This body closes the second stage of a vacuum pump and houses its oil pump. Origin: shaft axis at the stage's face; z away from the motor, x right and y up seen from the front, shaft clockwise.

- Close the stage's 80 mm bore at (0, -8.5) and ports at (27, 41.5), (3, 53) and (-43, 12). Dam the oil pool on top of the stage, which is open at this face from x = -35 to 24 above y = 58.
- Carry the stage rotor's 25.96 mm steel journal to z = 8, and a 25.96 mm pump rotor from z = 10 to an end plate at z = 20. Oil must press that rotor onto the plate.
- Pump blade: 29.6 x 3.9 x 4.9 mm, sliding through the rotor.
- Oil: from a 13 mm opening in the plate at (-17, -58) to a 4 mm line at (-6, 53), at 1.9 bar.
- M6 screws: (±41, 42), (0, -57). 8 mm dowels: (-41, -40), (44, 23).
- Room: x ±54, y -72 to 86. Up to z = 1, stay under a baffle that hangs down to y = 63.2 from x = -28 to 1.5. From z = 15, avoid 11 mm bosses at (-36, 60.5) and (-36, -64.5). The rest holds the pump's oil.
- 90 °C; 4,000 yearly.

Grey iron serves as the bearing for both steel journals. The body is sand-cast with 1° of draft, then milled, and both faces are ground because they seal without gaskets.

- **Outline.** An 8 mm flange covers the stage. Only the pump, its channels and the screws need the full 20 mm, which leaves more room for oil and clears the bosses.
- **Pump chamber.** It is 30 mm wide, 5 mm deep and 1.9 mm below the shaft. At the top the rotor passes at 15 - 1.9 - 12.98 = 0.12 mm, which parts delivery from suction.
- **Channels.** Suction and delivery are milled 6 mm wide and 3 mm deep into the front face. The end plate closes them, so no cross-drilling needs plugs.
- **Thrust groove.** From the delivery side it runs 11 mm deep, 1 mm past the back of the rotor. There 1.9 bar on 529 mm² pushes with up to 100 N toward the end plate.
- **Dowels.** One hole is round. The other is a slot with 0.5 mm of float each way toward the first, so their distance needn't be exact.

The model, in CadQuery:

```python
"""Oil pump stator."""

import math

import cadquery as cq

CLEAR = {3: 3.4, 4: 4.5, 5: 5.5, 6: 6.6, 8: 9, 12: 13.5}
PUMP_H = 20
PUMP_FLANGE = 8
STATOR_SIDE = [(9, -67, 7), (12.5, -54.5, 4), (31, -45.5, 3), (35, -50, 4), (51, -50, 8), (51, -32, 5), (47, -27, 5),
               (47, -3, 10), (52.5, 5, 10), (52.5, 62, 10)]  # close round the bore, to leave room for oil
END_SCREWS = [(-41, 42), (41, 42), (0, -57)]
DOWELS = [(-41, -40), (44, 23)]
END_DOWEL_D = 8
DOWEL_FLOAT = 0.5  # each way: the second dowel of a pair enters a slot that points at the first
END_PLATE = [(8, -69, 8), (28, -16, 20), (30, 26, 6), (51, 35, 5), (51, 51, 7), (-4, 62, 20), (-51, 51, 7), (-51, 35, 5),
             (-28.5, 26, 6), (-28.5, -69, 10)]
GALLERY_D = 4
CHANNEL_DEPTH = 3
PUMP_LINE = (-6, 53)
PUMP_D = 30
PUMP_L = 5
PUMP_OFFSET = 1.9
SUMP_HOLE, SUMP_D, PUMP_CHANNEL_W = (-17, -58), 13, 6  # the intake's top edge lies 16.5 under the lowest oil level
PUMP_CHANNELS = [[SUMP_HOLE, (17, -20), (22, 3), (11, 3)], [PUMP_LINE, (-21, 20), (-21, 3), (-11, 3)]]  # suction, delivery
THRUST_GROOVE, THRUST_GROOVE_DEPTH = [(-7, 2), (-10.5, 3)], 11  # delivery oil gets behind the oil pump's rotor and holds it on the end plate
STUB_D = 26
SLIP = 0.02


def level(z):
    return cq.Workplane("XY", origin=(0, 0, z))


def both_sides(right):
    return right + [(-x, y, r) for x, y, r in reversed(right)]


def outline(corners):
    points = [c[:2] for c in corners]
    sketch = cq.Sketch().polygon(points + points[:1])
    for x, y, r in corners:
        sketch = sketch.reset().vertices(cq.selectors.NearestToPointSelector((x, y, 0))).fillet(r)
    return sketch.reset()


def prism(corners, height, taper):
    """An outline, extruded; it narrows away from the plane by the taper."""
    return level(0).placeSketch(outline(corners)).extrude(height, taper=taper)


def holes(places, d, depth):
    return level(PUMP_H).pushPoints(places).circle(d / 2).extrude(-depth)


def channel(path, width, depth):
    body = cq.Workplane("XY")
    for (x1, y1), (x2, y2) in zip(path, path[1:]):
        length = math.hypot(x2 - x1, y2 - y1) + width
        angle = math.degrees(math.atan2(y2 - y1, x2 - x1))
        slot = level(PUMP_H).center((x1 + x2) / 2, (y1 + y2) / 2).slot2D(length, width, angle).extrude(-depth)
        body = body.add(slot) if not body.objects else body.union(slot)
    return body


STATOR = both_sides(STATOR_SIDE)


def dowel_slot(pair):
    first, second = map(cq.Vector, pair)
    along = (first - second).normalized() * DOWEL_FLOAT
    return [(p.x, p.y) for p in (second - along, second + along)]


result = (
    prism(STATOR, PUMP_FLANGE, 1)
    .union(prism(END_PLATE, PUMP_H, 1))
    .cut(holes([(0, 0)], STUB_D, PUMP_H))
    .cut(holes([(0, -PUMP_OFFSET)], PUMP_D, PUMP_L))
    .cut(holes(END_SCREWS, CLEAR[6], PUMP_H))
    .cut(holes([PUMP_LINE], GALLERY_D, PUMP_H))
    .cut(holes(DOWELS[:1], END_DOWEL_D, PUMP_H))
    .cut(channel(dowel_slot(DOWELS), END_DOWEL_D + SLIP, PUMP_H))
    .cut(holes([SUMP_HOLE], SUMP_D, CHANNEL_DEPTH))
)
for path in PUMP_CHANNELS:
    result = result.cut(channel(path, PUMP_CHANNEL_W, CHANNEL_DEPTH))
result = result.cut(channel(THRUST_GROOVE, PUMP_CHANNEL_W, THRUST_GROOVE_DEPTH))
```
